- Cross member between the left and right legs of a drone's landing gear. A pair of them also carries the shelf with the spray lance and the hose.
- Measured from the craft's middle plane, along the member.
- Ends: two level sockets, 16.05 mm bore, 20 mm deep, their floors 428.1 mm apart. Each has a 3.4 mm cross hole 12 mm from its floor.
- Shelf: two clamps of 16.03 mm bore, 18 mm long, centred 30 mm either side of the middle.
- The legs' axes stand 230 mm from the middle at this height.
- Load on one member: 100 N down, shared by its clamps, from the hose's weight, the jet's recoil and the shelf's own gear. At touchdown the legs also try to spread.
- Wet, with detergent.
- 400 a year.

Two facing sockets and two round clamps call for a straight round tube, so this is 16 mm 6061 stock with a 1.2 mm wall, bought ground to h9, sawn to 428.1 mm, drilled and anodised. Ordinary drawn tube can run over size and then wouldn't enter the clamps' 16.03 mm; h9 never exceeds 16 mm, which leaves 0.03 mm for the anodising and the play.

Each clamp passes on 50 N, 200 mm from the leg's axis, which bends the middle with 10 N m. The tube's section modulus is 192 mm³, so the stress is 52 MPa, well inside what 6061-T6 bears. The clamps grip plain tube: no hole weakens it where it bends most.

The only holes are one 3.4 mm cross hole near each end, 12 mm in, for an M3 bolt through the socket. The bolts hold the legs together when a landing spreads them. That pull isn't worked out here and belongs in the drop test.

The part in FreeCAD (millimetres):

```python
"""Brace. z runs along it from one end; the craft's middle plane lies at z = 214.06."""

import math
import FreeCAD as App
import Part
from FreeCAD import Vector

CLEAR = {2.5: 2.9, 3: 3.4, 4: 4.5, 6: 6.6}
SKID_Y = 360
FOOT_D = 46
SKID_Z = FOOT_D / 2
SPLAY = 20
BRACE_Z, BRACE_D, BRACE_WALL, BRACE_SEAT, BRACE_BOLT = 380, 16, 1.2, 16, 28
BRACE_Y = SKID_Y - (BRACE_Z - SKID_Z) * math.tan(math.radians(SPLAY))
X = Vector(1, 0, 0)


def rod(at, along, d, length):
    return Part.makeCylinder(d / 2, length, at, along)


BRACE_L = 2 * (BRACE_Y - BRACE_SEAT)
BRACE_HOLES = [rod(Vector(-BRACE_D / 2 - 1, 0, z), X, CLEAR[3], BRACE_D + 2) for z in (BRACE_BOLT - BRACE_SEAT, BRACE_L - BRACE_BOLT + BRACE_SEAT)]

piece = Part.makeCylinder(BRACE_D / 2, BRACE_L)
piece = piece.cut(Part.makeCylinder(BRACE_D / 2 - BRACE_WALL, BRACE_L))
for hole in BRACE_HOLES:
    piece = piece.cut(hole)

result = piece.removeSplitter()
Part.show(result)
```
